Leg and foot of a wind-up walking toy, in one piece. Sideways distances are from the toy's centre plane; heights are from the leg's crank pin.
- The crank pin is 5.4 mm across and circles with a 1.4 mm throw. The leg runs between the case at 6.5 mm and a flange at 9.25 mm.
- A fixed guide, 3.2 mm across, stands 17 mm above the crank's axis and steers the leg.
- The sole is 25.2 mm below the pin.
- The toy weighs up to 45 g and must stand on either foot alone; its centre of mass lies within 2 mm of the centre plane.
- The other leg moves half a turn later and must never touch this one.
- The body's side wall is 20.2 mm out. Fixed plates stand 6.8 mm ahead of and behind the crank's axis.
- On the left, the winding shaft, 1.5 mm across, runs out from the case past the leg, 5.8 mm ahead of the crank's axis and 6.9 mm below it.
- One shape for left and right, 100,000 a year.

To stand alone, the foot must reach past the toy's centre, yet leave room for its twin. Bars at toe and heel, 2.1 mm wide, reach 5.8 mm beyond the centre plane. When the two feet pass, one is 2.8 mm higher; the bars are 1.25 mm thick, so 1.55 mm is left, and about 0.8 mm where the tilt of the soles brings them closest. The sole is 29 mm long and ends 17.5 mm out, clear of the side wall.

The 2.4 mm shank has a 5.6 mm eye for the crank pin. Above it a slot 3.4 mm wide lets the guide travel 1.7 mm each way, against the 1.4 mm needed. Both have 1.4 mm rims. Below the eye the shank is 4.6 mm wide; level with the winding shaft it swings 2 mm each way, and clears the shaft by about 0.75 mm. The shank widens to 8 mm at the ankle, where a thin gusset stiffens it sideways.

ABS is tough and moulds well at this volume. The shoe is hollow from below with walls of about 1 mm, to avoid sinks; a slide forms hollow and sole. Front and back are alike, so the leg turned round serves the other side.

CAD program (CadQuery, mm):

```python
"""Leg. Leg, shoe and sole with its two inward bars; alike front and back, so that one shape serves both sides."""

import cadquery as cq
from math import hypot, radians, tan

LEAD = 0.3  # the guide's spare travel at each end of its slot
FEET_W = 35
FOOT_L = 29
SOLE_T, SOLE_EDGE_T, SOLE_R = 1.3, 1.1, 4
SOLE_TAPER, SOLE_ROUND, BLEND_R = 0.2, 0.7, 0.5
BAR_W, BAR_REACH, BAR_DRAFT = 2.1, 5.8, 0.6  # toe and heel bars reach past the centre line
SHOE_W, SHOE_H, SHOE_R, TOE_R, SHOE_DRAFT = 9, 4.8, 3, 3.4, 2
SHOE_L, SHOE_WALL = 22, 1
LEG_X = 6.7  # inner face of leg and shoe
LEG_T, LEG_L, SHANK_W, ANKLE_W = 2.4, 25.2, 4.6, 8
GUSSET_T, GUSSET_W, GUSSET_H = 1, 2.2, 8
LEG_EYE, LEG_SLOT, LEG_RIM, LEG_FILLET = 5.6, 3.4, 1.4, 1.5
THROW, GUIDE_UP = 1.4, 17  # 14 mm a cycle and 2.8 mm of lift; the legs swing under 5 degrees, so that the toy's rocking stays small
WALL = 1
PLAY = 0.1  # small reliefs, and the margin for picking edges

out, toe, floor = FEET_W / 2, FOOT_L / 2, -LEG_L
underground = cq.Workplane("XY").box(2 * FEET_W, 2 * FOOT_L, LEG_L, centered=(True, True, False)).translate((0, 0, floor - LEG_L))


def rounded_rect(width, height, radius):
    return cq.Sketch().rect(width, height).vertices().fillet(radius)


def shoe(inset, base):
    """A dome on an upright inner face, widest at base above the underside of the sole."""
    return (
        cq.Workplane("YZ", origin=(LEG_X + inset, 0, base - LEG_L))
        .placeSketch(rounded_rect(SHOE_L - 2 * inset, 2 * (SHOE_H - base - inset), TOE_R - inset))
        .extrude(SHOE_W - 2 * inset, taper=SHOE_DRAFT)
        .faces(">X").edges().fillet(SHOE_R - inset)
        .cut(underground)
    )


def shoe_hollow():
    """Cores the shoe out from below"""
    face_x = LEG_X + SHOE_WALL + PLAY
    lean = (
        cq.Workplane("XZ")
        .polyline([
            (LEG_X, floor),
            (face_x, floor),
            (face_x + SHOE_H * tan(radians(SHOE_DRAFT)), floor + SHOE_H),
            (LEG_X, floor + SHOE_H),
        ])
        .close()
        .extrude(SHOE_L, both=True)
    )
    return shoe(SHOE_WALL, 0).cut(lean)


# sole; it narrows and thins outward, for draft
sole_side = (
    cq.Workplane("XZ")
    .polyline([(LEG_X, floor), (out, floor), (out, floor + SOLE_EDGE_T), (LEG_X, floor + SOLE_T)])
    .close()
    .extrude(FOOT_L, both=True)
)
leg = (
    cq.Workplane("XY", origin=(0, 0, floor))
    .polyline([(LEG_X, -toe), (out, SOLE_TAPER - toe), (out, toe - SOLE_TAPER), (LEG_X, toe)])
    .close()
    .extrude(SHOE_H)
    .edges("|Z and >X").fillet(SOLE_R)
    .intersect(sole_side)
    .faces(">Z").edges("not <X").fillet(SOLE_ROUND)
)

# toe and heel bars
bar = (
    cq.Workplane("ZY", origin=(LEG_X, (FOOT_L - BAR_W - PLAY) / 2, floor))
    .placeSketch(rounded_rect(2 * SOLE_T - PLAY, BAR_W, SOLE_ROUND))
    .extrude(LEG_X + BAR_REACH, taper=BAR_DRAFT)
    .faces("<X").edges().fillet(BLEND_R)
    .cut(underground)
)
leg = leg.union(bar).union(bar.mirror("XZ"))

# shoe, blended into the top of the sole
shoe_foot = cq.selectors.BoxSelector(
    (LEG_X - PLAY, -SHOE_L / 2 - PLAY, floor + SOLE_EDGE_T - PLAY),
    (LEG_X + SHOE_W + PLAY, SHOE_L / 2 + PLAY, floor + SOLE_T + PLAY / 2),
    boundingbox=True,
)
leg = leg.union(shoe(0, SOLE_EDGE_T)).edges(shoe_foot).fillet(BLEND_R).cut(shoe_hollow())

# shank with eye and guide slot
ankle = floor + SHOE_H - WALL
top = GUIDE_UP + THROW + LEAD
side = cq.Workplane("YZ", origin=(LEG_X, 0, 0))
shank = (
    side.circle(LEG_EYE / 2 + LEG_RIM).extrude(LEG_T)
    .union(
        side.polyline([
            (-SHANK_W / 2, 0),
            (-SHANK_W / 2, ankle + GUSSET_H),
            (-ANKLE_W / 2, ankle),
            (ANKLE_W / 2, ankle),
            (SHANK_W / 2, ankle + GUSSET_H),
            (SHANK_W / 2, 0),
        ])
        .close()
        .extrude(LEG_T)
    )
    .union(
        side.center(0, top / 2)
        .slot2D(top + LEG_SLOT + 2 * LEG_RIM, LEG_SLOT + 2 * LEG_RIM, 90)
        .extrude(LEG_T)
    )
    .edges("|X")
    .filter(lambda e: abs(e.Center().z) > WALL and abs(hypot(e.Center().y, e.Center().z) - LEG_EYE / 2 - LEG_RIM) < PLAY)
    .fillet(LEG_FILLET)
    .cut(side.circle(LEG_EYE / 2).extrude(LEG_T))
    .cut(side.center(0, GUIDE_UP).slot2D(2 * (THROW + LEAD) + LEG_SLOT, LEG_SLOT, 90).extrude(LEG_T))
)

gusset = (
    cq.Workplane("XZ")
    .polyline([(LEG_X + LEG_T, ankle), (LEG_X + LEG_T + GUSSET_W, ankle), (LEG_X + LEG_T, ankle + GUSSET_H)])
    .close()
    .extrude(GUSSET_T / 2, both=True)
)

result = leg.union(shank).union(gusset)
```
